Four of these form the leaning sides of a hollow pedestal between a moving deck and a robot arm. Measure down the slope from the middle of the outer face's top edge.

- Lean: 23.5° from upright. The plate above lies 500 mm over the deck, and the wall's outer face meets it 234 mm from the pedestal's centre.
- Neighbouring walls meet at the upper corners. Lower down, upright plates close the corners, with their inner faces 285 mm to either side.
- Load: 7 kN m of tilting from the arm, and 4.9 kN m of twist about the upright axis, either way.
- Hands and tools must get in, through at least 360 × 290 mm.
- Cover screws: M5 at (±212, 48) and (±266, 500); M6 at (0, 462).
- 120 a year.

The outline follows the neighbours. The top edge is 450 mm wide, and the sides spread until they are 570 mm apart, 151 mm down. From there they run parallel to the bottom at 541 mm. All edges are cut square, so the leaning joints leave open grooves that the weld fills, and no edge needs bevelling.

A window of 410 × 335 mm with 30 mm corners gives access. It leaves legs 60 mm wide at its top. Opposite walls are about 0.54 m apart there, so 7 kN m puts 13 kN on a wall: 11 MPa in two legs of 60 × 10 mm. The twist pushes each of the four walls sideways with 4.9 / (4 × 0.27) = 4.5 kN. The legs are held at both ends of the 335 mm window, so each bends under 2.27 kN × 0.168 m = 0.38 kN m: 63 MPa more. That makes 74 MPa against a yield of 235 MPa. Strength is no issue, and S235 welds easily.

The 10 mm thickness gives the M5 threads a depth of two diameters, tapped straight into the wall. Everything else is one laser-cut profile.

The model, in CadQuery:

```python
"""Pedestal wall. The origin is the middle of the outer face's top edge. y points up the slope, so distances down it are negative; z points outward."""

import math
import cadquery as cq

BASE_Z = 795


def both(v, about=0):
    return about - v, about + v


def mirrored(half):
    """An outline from its right half."""
    return [*half, *((-x, y) for x, y in reversed(half) if x)]


DECK_Z = 280
LEAN = 23.5
SIN, COS = (f(math.radians(LEAN)) for f in (math.sin, math.cos))
TOP_T = 15
WALL_T, WALL_HALF, WALL_R = 10, 285, 234
WALL_H = BASE_Z - TOP_T - DECK_Z
WALL_L = (WALL_H - WALL_T * SIN) / COS
WINDOW = both(205), (-435, -100)
UPPER_SCREWS = [(x, -48) for x in both(212)]
LOWER_SCREWS = [(x, -500) for x in both(266)]
LATCH_THREAD = [(0, -462)]
SCREW_SIZE, LATCH_SIZE = 5, 6

top = WALL_R - WALL_T * COS
(x0, x1), (y0, y1) = WINDOW
window = (
    cq.Workplane("XY")
    .center((x0 + x1) / 2, (y0 + y1) / 2)
    .rect(x1 - x0, y1 - y0)
    .extrude(-WALL_T)
    .edges("|Z")
    .fillet(30)
)

wall = (
    cq.Workplane("XY")
    .polyline(mirrored([(WALL_HALF, -WALL_L), (WALL_HALF, (top - WALL_HALF) / SIN), (top, 0)]))
    .close()
    .extrude(-WALL_T)
    .cut(window)
    .faces(">Z")
    .workplane(origin=(0, 0, 0))
    .pushPoints(UPPER_SCREWS + LOWER_SCREWS)
    .hole(SCREW_SIZE)
    .faces(">Z")
    .workplane(origin=(0, 0, 0))
    .pushPoints(LATCH_THREAD)
    .hole(LATCH_SIZE)
)

result = wall
```
